Two upright cheeks carry a robot's nodding head. This one also holds the tilt servo. 200 a year.

Datum: the tilt axis and the neck's centre plane. The cheek's inner face is 18 mm from that plane; the gears begin at 27.6 mm. It stands on a flange 155 mm below the axis, held from below by two M4 screws, 10 mm before and behind the axis and 22 mm from the centre plane. A 12 × 24 × 6 mm bearing, fitted from inside, carries the shaft.

The servo's output must lie 54 mm below the axis. Its 40.4 × 20 mm case enters from inside, its middle 10.1 mm lower still, with ears on the inner face and M3 screws 49.5 × 10 mm apart. The gears have 0.16 mm of tooth play and no other adjustment.

A 6 mm dowel, 22 mm below the axis, stops the head against 4 N m. A push of 60 N sideways at the axis may fall on this cheek alone. The neck's cover leaves 50 mm fore and aft.

This plate sets the gears' distance, so bearing seat and servo window must be cut in one clamping. I mill it from 8 mm aluminium 6061, 36 mm wide and rounded about the tilt axis.

The window leaves 0.1 mm on each side of the servo's case. If the servo sits that much too close, the teeth lose 2 × 0.1 × tan 20° = 0.07 mm of their 0.16 mm play and still run freely. Small relief holes in the window's corners make room for the case's edges, which a round cutter could not.

The bearing is pressed into a 6 mm deep seat against a 2 mm lip. The dowel has a press-fit hole; at the stop it takes 4 / 0.022 = 182 N. The servo's screws get M3 threads, and the foot M4 threads 11 mm deep.

The section beside the window is the weakest. The 60 N push, 83 mm above it, gives 5,000 / 145 = 34 MPa.

The model, in CadQuery:

```python
"""Neck cheek. The origin lies on the tilt axis, in the cheek's inner face; x is up, and the neck's centre plane is at z = 18."""

import cadquery as cq

COLLAR_TOP = 914
TILT_Z = 1070
PITCH = {3: 0.5, 4: 0.7, 5: 0.8, 6: 1}  # metric coarse
TILT_BEARING = (12, 24, 6)
TILT_SEAT_D = TILT_BEARING[1] - 0.012
TURNTABLE_Z = COLLAR_TOP + 1
CHEEK_T = 8
CHEEK_W = 36
CHEEK_SCREW_Y = 10
MODULE = 1
PINION_TEETH = 36
GEAR_TEETH = 72
GEAR_CENTRES = MODULE * (PINION_TEETH + GEAR_TEETH) / 2
TILT_STOP_R = 22
STOP_PIN_D = 6
STOP_PIN_HOLE = STOP_PIN_D - 0.02  # press fit
SERVO_CASE = (40.4, 20)
SERVO_AXIS = 10.1
SERVO_SEAT = 0.1  # the tilt servo's play in its cheek, half of what the backlash takes up
SIDES = (-1, 1)


def both(*points):
    """Each point and its twin on the other side of x = 0."""
    return [(side * p[0], *p[1:]) for p in points for side in SIDES]


def four(x, y):
    return both((x, -y), (x, y))


SERVO_EARS = [(x - SERVO_CASE[0] / 2 + SERVO_AXIS, y) for x, y in four(24.75, 5)]


def tap_drill(d, depth):
    """Diameter and depth of the hole under a blind thread."""
    return d - PITCH[d], depth + 4 * PITCH[d]


def tap(plane, points, d, depth):
    """Blind threads, with the drill's hole below them."""
    drill_d, drill_depth = tap_drill(d, depth)
    thread = (
        cq.Workplane("XZ")
        .polyline(
            [
                (0, 0),
                (d / 2, 0),
                (d / 2, -depth),
                (drill_d / 2, -depth),
                (drill_d / 2, -drill_depth),
                (0, -drill_depth - 0.3 * drill_d),
            ]
        )
        .close()
        .revolve(360, (0, 0), (0, 1))
        .val()
    )
    return cq.Workplane(plane).pushPoints(points).eachpoint(lambda loc: thread.moved(loc), True)


SERVO_MIDDLE = SERVO_AXIS - SERVO_CASE[0] / 2  # of the case, from the output
CHEEK_L, CHEEK_THREAD, CHEEK_LIP_D = TILT_Z - TURNTABLE_Z, 11, 21

# the window locates the servo
length, width = (size + 2 * SERVO_SEAT for size in SERVO_CASE)
window = (
    cq.Workplane("XY", origin=(SERVO_MIDDLE - GEAR_CENTRES, 0, 0))
    .rect(length, width)
    .extrude(-CHEEK_T)
    .pushPoints(four(length / 2 - 1.2, width / 2 - 1.2))
    .circle(4.6 / 2)  # room for the case's corners
    .extrude(-CHEEK_T)
)

end = cq.Plane(origin=(-CHEEK_L, 0, -CHEEK_T / 2), xDir=(0, 1, 0), normal=(-1, 0, 0))

plate = (
    cq.Workplane("XY")
    .moveTo(0, -CHEEK_W / 2)
    .threePointArc((CHEEK_W / 2, 0), (0, CHEEK_W / 2))
    .lineTo(-CHEEK_L, CHEEK_W / 2)
    .lineTo(-CHEEK_L, -CHEEK_W / 2)
    .close()
    .extrude(-CHEEK_T)
    .pushPoints([(0, 0)])
    .cboreHole(CHEEK_LIP_D, TILT_SEAT_D, TILT_BEARING[2])
    .faces(">Z")
    .edges(cq.selectors.RadiusNthSelector(0))
    .chamfer(0.4)
    .pushPoints([(-TILT_STOP_R, 0)])
    .hole(STOP_PIN_HOLE)
    .cut(window)
    .cut(tap(end, both((CHEEK_SCREW_Y, 0)), 4, CHEEK_THREAD))
    .copyWorkplane(cq.Workplane("XY", origin=(-GEAR_CENTRES, 0, 0)))
    .pushPoints(SERVO_EARS)
    .hole(3)
)

result = plate
```
